Right outer panel of an oven body, 150 a year, indoors. Datum: front lower outer corner; Y back, Z up, mm. It covers Y 890 and Z 1,708.5, and the front for 115 inward, up to three chamber openings 390 high, centred at Z 282.1, 842.1 and 1,402.1. A 26 deep rubber sleeve is glued inside each opening.

M5 screws enter the welded frame, whose holes may be 0.8 out: Y 118.6, 160, 490, 820 and 869.4 at Z 41.3, 601.3, 1,161.3 and 1,689.4; also Y 246 and 734 at the middle two heights.

From each opening's centre height: M5 latch screws at Y 15 and 42, Z -21 and +36; 40 mm grommets at Y 820, Z -186 and +210, and Y 160, Z +150. On the front: an M18 sensor 60 inward, Z +150, screwed into a boss (25.4 across, 12 long, M18 x 1) that is welded behind the sheet; M6 buffer studs 20.6 inward, Z ±135. An M5 stud with a 13 flange, welded to the outer face at Y 630, Z 210, takes the panel's protective earth. The frame takes all loads.

This panel closes the body and carries nothing heavier than three door sensors, so 1.52 mm DC01 sheet is enough. One laser-cut blank makes both the side and the front stile, which avoids a joint at the most visible corner.

Beside each opening I fold the stile's edge inward as a 30 mm return. It gives the 26 mm rubber sleeve 22.5 mm of flat gluing face, behind the 3.5 mm that the bend's radius takes, and stiffens the narrow stile. The returns are interrupted between the openings, where the stile stays flat. They are folded first, while the blank is still open, and the long corner follows.

The frame is drilled after welding, so its holes wander. M5 screws get 6.6 mm holes and the M6 studs 8 mm, which absorbs 0.8 mm and more. The sensor's hole is 18.5 mm, and the grommets have their full 40 mm.

The panel is powder coated. The sensor bosses and the earth stud are welded on first. The bosses' threads and the stud with its flange are masked, because powder under the earth lug could leave the panel unearthed.

The model, in build123d:

```python
"""Right skin."""

from build123d import *

SKIN = 1.52
WALL = 3.04
BEND_R = 2
TUBE = 38.1
DEEP_TUBE = 63.5
CLEAR = {3: 3.4, 4: 4.5, 5: 5.5, 6: 6.6, 8: 9, 16: 17.5, 18: 18.5}
LOOSE = {5: 6.6, 6: 8}  # where a panel's screws go into the welded frame, whose holes are drilled after welding
HALF, DEPTH, BASE_Z, TOP_Z = 570, 890, 120, 1830
TIERS, PITCH = range(3), 560
MOUTH_X, MOUTH_Z, MOUTH_RETURN = 455, 195, 30  # half sizes of the opening round each flange
SENSOR_X = 510
SENSOR_Z = 150
SENSOR_D = 18
GROMMET_Y, GROMMET_Z, GROMMET_D = 820, (-186, 210), 40  # power and signal ways into the cabinet
GROMMETS = [(GROMMET_Y, z) for z in GROMMET_Z] + [(160, SENSOR_Z)]  # the last is the door sensor's
SILL_T = 9.525
FRAME_X = HALF - SKIN
FRAME_REAR = DEPTH - SKIN
FRAME_TOP = TOP_Z - SKIN
FRAME_Z = BASE_Z + SILL_T
POST_X = FRAME_X - TUBE / 2
REAR_POST_Y = FRAME_REAR - TUBE / 2
BEARER_Z = [FRAME_Z + DEEP_TUBE / 2 + i * PITCH for i in TIERS]
TOP_RAIL_Z = FRAME_TOP - TUBE / 2
SIDE_SCREW_Y, SIDE_SCREW_Z = (160, 490, 820), BEARER_Z + [TOP_RAIL_Z]
ROOM_H = 300
LINER_Z = ROOM_H / 2 + WALL
RIB_H = 40
PAD_T = 16
CHAMBER_Z = [z + DEEP_TUBE / 2 + PAD_T + RIB_H + LINER_Z for z in BEARER_Z]
BEAM_Z = 135
BASE_SCREWS = [(y, z) for y in (15, 42) for z in (-21, 36)]
CAB_FRONT = 98
CAB_Y = (CAB_FRONT + DEPTH) / 2
CAB_SCREW_Y = (2 * CAB_Y - REAR_POST_Y, REAR_POST_Y)
BACKPLATE_Y = 490
SPACER_Y = (BACKPLATE_Y - 244, BACKPLATE_Y + 244)
X, Y, Z = Vector(1, 0, 0), Vector(0, 1, 0), Vector(0, 0, 1)
CUT = Mode.SUBTRACT
ORIGIN = [(0, 0)]


def grid(us, vs):
    return [(u, v) for u in us for v in vs]


def both(size):
    return (-size, size)


def rounded(w, h, r=0, places=ORIGIN):
    with BuildSketch() as shape:
        with Locations(*places):
            RectangleRounded(w, h, r) if r > 0 else Rectangle(w, h)
    return shape.sketch


def between(us, vs, r=0):
    return rounded(abs(us[1] - us[0]), abs(vs[1] - vs[0]), r, [(sum(us) / 2, sum(vs) / 2)])


def discs(d, places=ORIGIN):
    with BuildSketch() as shape:
        with Locations(*places):
            Circle(d / 2)
    return shape.sketch


def outline(points):
    """A polygon of (u, v), or (u, v, radius) where the corner is round."""
    area = sum(a[0] * b[1] - a[1] * b[0] for a, b in zip(points, [*points[1:], points[0]]))
    with BuildSketch() as shape:
        Polygon(*[p[:2] for p in (points if area > 0 else points[::-1])], align=None)
        for u, v, radius in (p for p in points if len(p) == 3):
            fillet(shape.vertices().sort_by_distance((u, v, 0))[0], radius)
    return shape.sketch


def folded(path, t, r=BEND_R):
    """The section of bent sheet: path is one face, the metal lies to its left, r is the inner radius."""
    ways = [(Vector(*b) - Vector(*a)).normalized() for a, b in zip(path, path[1:])]
    near, far = [], []
    for point, before, after in zip(path, [ways[0], *ways], [*ways, ways[-1]]):
        other = Vector(*point) + Z.cross(before + after) * (t / (1 + before.dot(after)))
        turn = before.cross(after).Z
        radii = [(), ()] if abs(turn) < 1e-9 else [(r + t,), (r,)] if turn > 0 else [(r,), (r + t,)]
        near.append((*point, *radii[0]))
        far.append((other.X, other.Y, *radii[1]))
    return outline(near + far[::-1])


def across(axis, level):
    """The sketch plane across an axis: (y, z) across x, (x, z) across y, (x, y) across z."""
    return {"x": Plane.YZ.offset(level), "y": Plane.XZ.offset(-level), "z": Plane.XY.offset(level)}[axis]


def prism(sketch, axis, span, mode=Mode.ADD):
    extrude(across(axis, min(span)) * sketch, max(span) - min(span), dir={"x": X, "y": Y, "z": Z}[axis], mode=mode)


def block(xs, ys, zs, mode=Mode.ADD):
    prism(between(xs, ys), "z", zs, mode)


def drill(d, axis, span, places=ORIGIN):
    prism(discs(d, places), axis, span, CUT)


def latch_holes():
    return [(y, z + v) for z in CHAMBER_Z for y, v in BASE_SCREWS]


def buffer_heights():
    return [z + v for z in CHAMBER_Z for v in both(BEAM_Z)]


def side_skin(side):
    """The side with the front stile, which is folded in beside each chamber; z = 0 is the lower edge."""
    edge, bend = MOUTH_X - HALF, MOUTH_X - HALF + 2 * SKIN + BEND_R

    def section(*path):
        return folded([(side * x, y) for x, y in path][::side], SKIN)

    prism(section((edge, 0), (0, 0), (0, DEPTH)), "z", (0, FRAME_TOP - BASE_Z))
    for z in CHAMBER_Z:
        low, high = z - BASE_Z - MOUTH_Z, z - BASE_Z + MOUTH_Z
        block((side * edge, side * bend), (0, SKIN), (low, high), CUT)
        prism(section((edge, MOUTH_RETURN), (edge, 0), (bend, 0)), "z", (low + SKIN, high - SKIN))
    skin_holes(LOOSE[5], grid(SIDE_SCREW_Y, SIDE_SCREW_Z))


def skin_holes(d, places):
    drill(d, "x", both(SKIN), [(y, z - BASE_Z) for y, z in places])


def door_switch_places():
    return [(SENSOR_X, z + SENSOR_Z) for z in CHAMBER_Z]


with BuildPart() as part:
    side_skin(1)
    skin_holes(LOOSE[5], latch_holes() + grid(CAB_SCREW_Y, SIDE_SCREW_Z) + grid(SPACER_Y, BEARER_Z[1:]))
    skin_holes(GROMMET_D, [(y, z + v) for z in CHAMBER_Z for y, v in GROMMETS])
    drill(CLEAR[SENSOR_D], "y", (0, SKIN), [(x - HALF, z - BASE_Z) for x, z in door_switch_places()])
    drill(LOOSE[6], "y", (0, SKIN), [(POST_X - HALF, z - BASE_Z) for z in buffer_heights()])

result = part.part
```
